- Live cage inside a 35 kV T-connector. It encloses the bolted joint so that the air there carries no voltage.
- Datum: crossing of the bolt axis (x, forward) and cable axis (z, up).
- A copper pipe 34.9 mm across starts at x = 3.5 and runs forward; the cage takes its voltage from it.
- Lug palms up to 44 mm wide and 11 mm thick lie against the pipe's end, entering from below and reaching z = 22.
- Nut and washers, 30 mm across, reach back to x = −24.8 behind a 7 mm palm and to x = −28.8 behind an 11 mm one. They are fitted through a tapered socket, 37.9 mm across at x = −4.8 and widening rearwards.
- A rubber cable adapter 59.5 mm across comes up the leg to z = −102 and must be gripped.
- Earthed skin: 90 mm inside diameter round the bolt axis, 96 to 103 mm round the leg; 15 mm of insulation goes between. 26 kV to earth.
- Made before the insulation is injected round it; 10,000 a year.

Conductive EPDM bonds to the insulation and stretches over its neighbours, so the cage is injected in one piece round cores.

A hub 58 mm across and 55 mm long covers the nut behind a 7 mm palm and an 11 mm one. Its 34 mm bore is 0.9 mm smaller than the pipe and grips it for 21.5 mm, which makes the contact.

The 11 mm palm sets the hub's rear end at x = −30, 1.2 mm behind the nut. A hub that ended at x = −25 would do for a 7 mm palm, but behind an 11 mm one the nut would stand 3.8 mm out of it, where the air carries voltage.

The chamber for the palm is 45 mm wide. It runs from x = 3.5 to −8, so an 11 mm palm clears its back by 0.5 mm.

Round the cable, the hub opens into a can with a 58 mm bore, 1.5 mm under the adapter, and a 4 mm wall. The can runs down to z = −136 and so overlaps the adapter by 34 mm. A thin edge there would concentrate the field, so the can ends in a bead 7 mm thick, rounded at 4 mm outside and 2.5 mm inside. The bead is 72 mm across and leaves 15.5 mm to the skin.

The part in build123d (millimetres):

```python
"""Inner screen."""

from functools import cache
from build123d import *

TIP_D = 39.9
FOOT_D = 61.6
CONE_L = 103.7
CONTACT_PROUD = 1.3
FOOT_R = 3
SOCKET_GRIP = 2  # the socket is this much smaller across than the cone
WALL = 2.5
COLLAR_D = 80
REAR_X = -128
SHOULDER_X = 99
LEG_L = 272
LUG_WALL = 3.5
PALM_Z = -22
PALM_T = 2 * LUG_WALL
# The hub is stretched onto the pipe, which keeps it live, and reaches back past the nut behind an 11 mm palm
HUB_D, HUB_X, HUB_R, HUB_BORE_D = 58, (-30, 25), 6, 34
CHAMBER_D, CHAMBER_L = 45, 16  # the lugs of all conductor sizes have palms of 44 x 11 at most
THROAT, THROAT_H = (28, 55, 10), 44
BORE_D, CAN_WALL, CAN_Z, CAN_R = 58, 4, (-26, -136), 20
CAN_LIP_T, CAN_LIP_Z, CAN_LIP_R, CAN_BLEND_R = 7, (-116, -128), (4, 2.5), 15  # a bead, rounded outside and inside
STOP_T = 5
MOUTH_D = 72
TAIL_L = 25
PALM_X = PALM_T / 2
TIP_X = SHOULDER_X + CONE_L
PLUG_TIP_X = -PALM_X - CONTACT_PROUD
SOCKET_X = PLUG_TIP_X - CONE_L
LIP_BORE_D = COLLAR_D - 2 * WALL


def outline(*corners):
    """A sketch in the xz plane through corners (x, z), or (x, z, radius) where they are rounded."""
    with BuildSketch(Plane.XZ) as sketch:
        Polygon(*[corner[:2] for corner in corners], align=None)
        for x, z, radius in (corner for corner in corners if len(corner) == 3):
            fillet(sketch.vertices().sort_by_distance((x, z))[0], radius)
    return sketch.sketch.face()


@cache
def cage_form():
    """The inner screen before it is cored: a hub round the nut and the pipe's end, and a can round the lug."""
    hub, (rear, front), bore, (top, end) = HUB_D / 2, HUB_X, BORE_D / 2, CAN_Z
    can, lip = bore + CAN_WALL, bore + CAN_LIP_T
    with BuildPart() as form:
        revolve(outline((rear, 0), (rear, hub, HUB_R), (front, hub, HUB_R), (front, 0)), Axis.X)
        revolve(outline((0, top), (can, top, CAN_R), (can, CAN_LIP_Z[0], CAN_BLEND_R), (lip, CAN_LIP_Z[1], CAN_BLEND_R),
                        (lip, end, CAN_LIP_R[0]), (bore, end, CAN_LIP_R[1]), (bore, CAN_LIP_Z[1]), (0, CAN_LIP_Z[1])), Axis.Z)
        with BuildSketch():
            RectangleRounded(*THROAT)
        extrude(amount=-THROAT_H)
    return form.part


@cache
def rooms(pipe_d):
    """The three hollows of the body: rear socket, bore for the pipe, and cable bore with the chamber for the palm."""
    tip, foot = (TIP_D - SOCKET_GRIP) / 2, (FOOT_D - SOCKET_GRIP) / 2
    roof, bore, wall, stop = CAN_Z[0] - CAN_WALL, BORE_D / 2, CHAMBER_L / 2, TAIL_L + STOP_T - LEG_L
    with BuildPart() as socket:
        revolve(outline((0, 0), (0, tip), (PLUG_TIP_X, tip), (SOCKET_X, foot, FOOT_R), (SOCKET_X, LIP_BORE_D / 2),
                        (REAR_X, LIP_BORE_D / 2), (REAR_X, 0)), Axis.X)
    with BuildPart() as pipe_bore:
        with BuildSketch(Plane.YZ):
            Circle(pipe_d / 2)
        extrude(amount=TIP_X)
    with BuildPart() as cable_bore:
        with BuildSketch(Plane.YZ), Locations((0, -THROAT_H / 2)):
            SlotCenterToCenter(THROAT_H, CHAMBER_D, rotation=90)
        extrude(amount=wall, both=True)
        seat = outline((PALM_X, CHAMBER_D), (PALM_X, PALM_Z), (wall, roof), (wall, CHAMBER_D))  # the palm lies against it
        extrude(seat, CHAMBER_D, both=True, mode=Mode.SUBTRACT)
        revolve(outline((0, roof), (bore, roof, CAN_R - CAN_WALL), (bore, stop, 2), (MOUTH_D / 2, stop, 1),
                        (MOUTH_D / 2, -LEG_L), (0, -LEG_L)), Axis.Z)
    return socket.part, pipe_bore.part, cable_bore.part


with BuildPart() as screen:
    add(cage_form())
    for room in rooms(HUB_BORE_D):
        add(room, mode=Mode.SUBTRACT)

result = screen.part
```
